Cables are drawn into a robot's hollow column through a 76 mm hand hole in its side, 2,925 mm above the floor. The hole needs a removable cover that keeps off dust and dirt falling from above; it need not seal. Around the hole's centre the column has four M5 threads, 110 mm apart across and 180 mm apart in height. The side is flat for 80 mm to the left and right of that centre, and a plate juts out 108 mm above it. Nothing loads the cover except a fitter's hand on a ladder.

With no seal asked for, a bent sheet is enough: DC01, 1.5 mm thick, laser cut and folded to a hat section. The raised middle is 150 mm wide and about 155 mm high, well over the 76 mm hole, and stands 24 mm off the column. The folds stiffen the thin sheet.

A 22 mm foot above and below lies flat on the column and takes the screws, 90 mm from the centre. The upper step turns away what falls from above. The left and right sides stay open, which the brief allows and which saves two more bends and their corners.

The 5.5 mm holes leave some play for threads cut in a hollow section. The piece is small enough to tumble, which takes the sharpness off its edges before powder coating.

CAD program (CadQuery, mm):

```python
"""Hatch cover."""

import cadquery as cq

CLEARANCE = {3: 3.4, 4: 4.5, 5: 5.5, 6: 6.6, 8: 9, 10: 11, 12: 13.5, 16: 18}
HATCH_COVER_W, HATCH_COVER_H, HATCH_COVER_RISE, HATCH_FOOT, HATCH_T = 150, 160, 24, 20, 1.5
HATCH_SCREW_Y = 55

HATCH_SCREW_Z = (HATCH_COVER_H + HATCH_FOOT) / 2

half = HATCH_COVER_H / 2 - 2 * HATCH_T
end = HATCH_COVER_H / 2 + HATCH_FOOT

# Bends have an inside radius of one sheet thickness and an outside radius of two
inner, outer = HATCH_T, 2 * HATCH_T
top_bend, foot_bend = half + HATCH_T / 2 - outer, half - HATCH_T / 2 + outer

cover = (
    cq.Workplane("YZ")
    .moveTo(0, HATCH_COVER_RISE)
    .lineTo(top_bend, HATCH_COVER_RISE)
    .tangentArcPoint((outer, -outer))
    .lineTo(half + HATCH_T / 2, outer)
    .tangentArcPoint((inner, -inner))
    .lineTo(end, HATCH_T)
    .lineTo(end, 0)
    .lineTo(foot_bend, 0)
    .tangentArcPoint((-outer, outer))
    .lineTo(half - HATCH_T / 2, HATCH_COVER_RISE - outer)
    .tangentArcPoint((-inner, inner))
    .lineTo(0, HATCH_COVER_RISE - HATCH_T)
    .close()
    .extrude(HATCH_COVER_W / 2, both=True)
    .mirror("XZ", union=True)
)

screw_holes = (
    cq.Workplane("XY")
    .rarray(2 * HATCH_SCREW_Y, 2 * HATCH_SCREW_Z, 2, 2)
    .circle(CLEARANCE[5] / 2)
    .extrude(HATCH_T)
)

result = cover.cut(screw_holes)
```
